- 300 a year, for indoor teaching robots.
- It carries the idle pivot of a servo hinge and forms part of the hinge body's end face.
- Datum: hinge axis along y through the origin; x toward the end face, z up.
- Pivot: a steel shoulder, 4 mm across, from y = 20 to 24, that turns with the fork. The fork's arm starts at y = 24; the screw's 7 mm head ends the shoulder at y = 20.
- Errors across the hinge add up to 0.9 mm along y, plus 0.16 mm of paint. They must not load the servo.
- Servo carrier: flat plate meeting this part at y = -8; M3 bolts at x = 29.5, z = 13.5 and -29.5. It sets the servo's shaft, which must line up with the pivot.
- Next link: face at x = 36, 52 mm high, centred at z = -8; M3 bolts at y = 15, z = 7 and -23.
- Plugs stand through the end face, from y = 0 to 13 and z = -8 to 1. A servo lead passes through it above them, from y = 7 to 9 and z = 8 to 12.
- Load: 9 N across the pivot.

The pivot, the end face and the carrier joint lie in three planes, which one sheet reaches with bends at both edges of the face. I use laser-cut 2 mm 5052-H32.

The arm's outer side sits at y = 22.9. That leaves 1.1 mm to the fork, just over the 1.06 mm of errors and paint, and 0.9 mm to the screw head. Within those errors the arm slides along the shoulder and does not push on the servo, though toward the head nothing is left over. Its hole is 4.1 mm, and 9 N over 4 x 2 mm is only about 1 MPa, so a greased plain hole will do.

Two small ears meet the carrier, one at the top and one at the bottom. Their holes are a close 3.1 mm, because these two bolts keep pivot and shaft in line. The other bolt holes are 3.3 mm; the two in the arm repeat the pattern of the fork's arms and stay empty here.

The window passes the plugs and, in its tall part, the lead, and runs out through the ears' bend. Toward the arm it stops 3.2 mm before the bend. The ears are bent first, then the arm, and all holes are drilled last.

CAD program (CadQuery, mm):

```python
"""Pivot bracket."""

import math
import cadquery as cq

SHEET = 2
BEND_R = 2  # one thickness, the least for 5052
BEND_LAND = 3.2  # flat metal between a bend and a window, which lies on the die's shoulder
M3_CLEAR, M3_CLOSE = 3.3, 3.1  # a screw in close holes locates what it joins
LEAD_IN = 0.3
FACE = 52  # side of the square joining face
HALF_LENGTH = 36  # axis to either joining face
FACE_Z = -8  # the face's centre lies below the axis
TOP, BOTTOM = FACE_Z + FACE / 2, FACE_Z - FACE / 2
PLATE_X = HALF_LENGTH - SHEET  # inner side of an end plate
BEND_X = PLATE_X - BEND_R  # where the arms run into their bends
JOIN_PITCH = 30
JOIN_HOLES = [(y * JOIN_PITCH / 2, FACE_Z + z * JOIN_PITCH / 2) for z in (1, -1) for y in (-1, 1)]
CROSS_LONG, CROSS_WIDE, WINDOW_R = 44, 20, 2  # the cross-shaped window of an end plate
HEAD_R = 10.5
UPPER_KNEE_X, LOWER_KNEE_X = 17, 17.5
HEEL_Z = -30.5  # the lower edge where it enters the bend
BAR_SLOPE = (TOP - HEAD_R) / (BEND_X - UPPER_KNEE_X)
THROAT_Z = 6  # half the window's height beside the head
THROAT_UPPER_X, THROAT_LOWER_X, WINDOW_X, WINDOW_LOW_Z = 19, 20, BEND_X - BEND_LAND, -18.5
BOLT_X = 29.5
UPPER_BOLT_Z, SIDE_BOLT_Z = 13.5, -21.5
SIDE_HOLES = [(BOLT_X, UPPER_BOLT_Z), (BOLT_X, SIDE_BOLT_Z)]
ARM_PLAY = 1.1  # between fork and pivot bracket: outlasts 0.9 of bending, sheet, servo and horn, and 0.16 of paint
IDLE_Y = FACE / 2 - SHEET - ARM_PLAY  # outer side of the pivot bracket's arm
SPLIT_Y = -8  # where carrier and pivot bracket meet
EAR_X, EAR_HEIGHT, EAR_R = 26, 8.5, 2
BRACE_FOOT_X, BRACE_TOP_X = 15, 31  # the upper ear's slanted edge lies on the line from (15, HEAD_R) to (31, TOP)
EAR_HOLES = [(BOLT_X, UPPER_BOLT_Z), (BOLT_X, 2 * FACE_Z - UPPER_BOLT_Z)]
PIVOT_HOLE = 4.1  # reamed and greased


def folded():
    """The folded sheet, drawn as seen from above."""
    outer_r = BEND_R + SHEET
    return (
        cq.Workplane("XY", origin=(0, 0, BOTTOM))
        .moveTo(EAR_X, SPLIT_Y)
        .lineTo(BEND_X, SPLIT_Y)
        .tangentArcPoint((HALF_LENGTH, SPLIT_Y + outer_r), relative=False)
        .lineTo(HALF_LENGTH, IDLE_Y - outer_r)
        .tangentArcPoint((BEND_X, IDLE_Y), relative=False)
        .lineTo(-HEAD_R, IDLE_Y)
        .lineTo(-HEAD_R, IDLE_Y - SHEET)
        .lineTo(BEND_X, IDLE_Y - SHEET)
        .tangentArcPoint((PLATE_X, IDLE_Y - outer_r), relative=False)
        .lineTo(PLATE_X, SPLIT_Y + outer_r)
        .tangentArcPoint((BEND_X, SPLIT_Y + SHEET), relative=False)
        .lineTo(EAR_X, SPLIT_Y + SHEET)
        .close()
        .extrude(FACE)
    )


def arm():
    """Side view of a truss arm, from its head to its bend."""
    window_top = THROAT_Z + BAR_SLOPE * (WINDOW_X - THROAT_UPPER_X)
    window_r = HEAD_R + 0.5
    throat_x = math.sqrt(window_r**2 - THROAT_Z**2)
    window = (
        cq.Workplane("XZ")
        .moveTo(throat_x, THROAT_Z)
        .threePointArc((window_r, 0), (throat_x, -THROAT_Z))
        .lineTo(THROAT_LOWER_X, -THROAT_Z)
        .lineTo(WINDOW_X, WINDOW_LOW_Z)
        .lineTo(WINDOW_X, window_top)
        .lineTo(THROAT_UPPER_X, THROAT_Z)
        .close()
        .extrude(-FACE)
        .edges("|Y")
        .fillet(0.8)
    )
    return (
        cq.Workplane("XZ")
        .moveTo(0, HEAD_R)
        .lineTo(UPPER_KNEE_X, HEAD_R)
        .lineTo(BEND_X, TOP)
        .lineTo(BEND_X, HEEL_Z)
        .lineTo(LOWER_KNEE_X, -HEAD_R)
        .lineTo(0, -HEAD_R)
        .threePointArc((-HEAD_R, 0), (0, HEAD_R))
        .close()
        .extrude(-FACE)
        .cut(window)
    )


def plate_band():
    """What an end plate and its bends take up in a side view."""
    return cq.Workplane("XY", origin=(BEND_X, 0, FACE_Z)).box(
        BEND_R + SHEET, 2 * FACE, FACE, centered=(False, True, True)
    )


def heel(outer_y):
    """The wedge that an arm's slanted lower edge takes out of its bend."""
    sections = []
    for k in range(5):
        turn = math.radians(90 * k / 4)
        radial = cq.Vector(math.sin(turn), math.cos(turn), 0)
        edge = cq.Vector(BEND_X, outer_y - (BEND_R + SHEET), HEEL_Z + (BOTTOM - HEEL_Z) * k / 4)
        inner, outer = edge + radial * (BEND_R - 0.5), edge + radial * (BEND_R + SHEET + 0.5)
        down = cq.Vector(0, 0, BOTTOM - 1 - edge.z)
        sections.append(cq.Wire.makePolygon([inner, outer, outer + down, inner + down], close=True))
    return cq.Workplane(obj=cq.Solid.makeLoft(sections))


def side_plane(y):
    """Takes (x, z) sketches; its normal points to -y."""
    return cq.Workplane("XZ", origin=(0, y, 0))


def ears():
    """Side view of the pivot bracket's two ears."""
    tip_z = TOP - (TOP - HEAD_R) * (BRACE_TOP_X - EAR_X) / (BRACE_TOP_X - BRACE_FOOT_X)
    return (
        cq.Workplane("XZ")
        .polyline([
            (EAR_X, TOP - EAR_HEIGHT),
            (BEND_X, TOP - EAR_HEIGHT),
            (BEND_X, TOP),
            (BRACE_TOP_X, TOP),
            (EAR_X, tip_z),
        ])
        .close()
        .extrude(FACE)
        .edges("|Y and <X")
        .fillet(EAR_R)
        .mirror("XY", (0, 0, FACE_Z), union=True)
    )


def bracket_window():
    """The pivot bracket's share of the cross; it runs out through the ears' bend."""
    start = cq.Workplane("YZ", origin=(BEND_X, SPLIT_Y - 1, FACE_Z))
    long_part = start.box(
        CROSS_WIDE / 2 - SPLIT_Y + 1, CROSS_LONG, BEND_R + SHEET,
        centered=(False, True, False), combine=False,
    )
    return (
        start.box(
            IDLE_Y - SHEET - BEND_R - BEND_LAND - SPLIT_Y + 1, CROSS_WIDE, BEND_R + SHEET,
            centered=(False, True, False), combine=False,
        )
        .union(long_part)
        .edges("|X and (not <Y)")
        .fillet(WINDOW_R)
    )


bracket = (
    folded()
    .intersect(plate_band().union(arm()).union(ears()))
    .cut(heel(IDLE_Y))
    .cut(bracket_window())
)
bracket = (
    bracket.copyWorkplane(cq.Workplane("YZ", origin=(HALF_LENGTH, 0, 0)))
    .pushPoints([(y, z) for y, z in JOIN_HOLES if y > 0])
    .hole(M3_CLEAR, SHEET)
    .copyWorkplane(side_plane(SPLIT_Y))
    .pushPoints(EAR_HOLES)
    .hole(M3_CLOSE, SHEET)
    .copyWorkplane(side_plane(IDLE_Y - SHEET))
    .pushPoints(SIDE_HOLES)
    .hole(M3_CLEAR, SHEET)
    .pushPoints([(0, 0)])
    .cskHole(PIVOT_HOLE, PIVOT_HOLE + 2 * LEAD_IN, 90, SHEET)
)

result = bracket
```
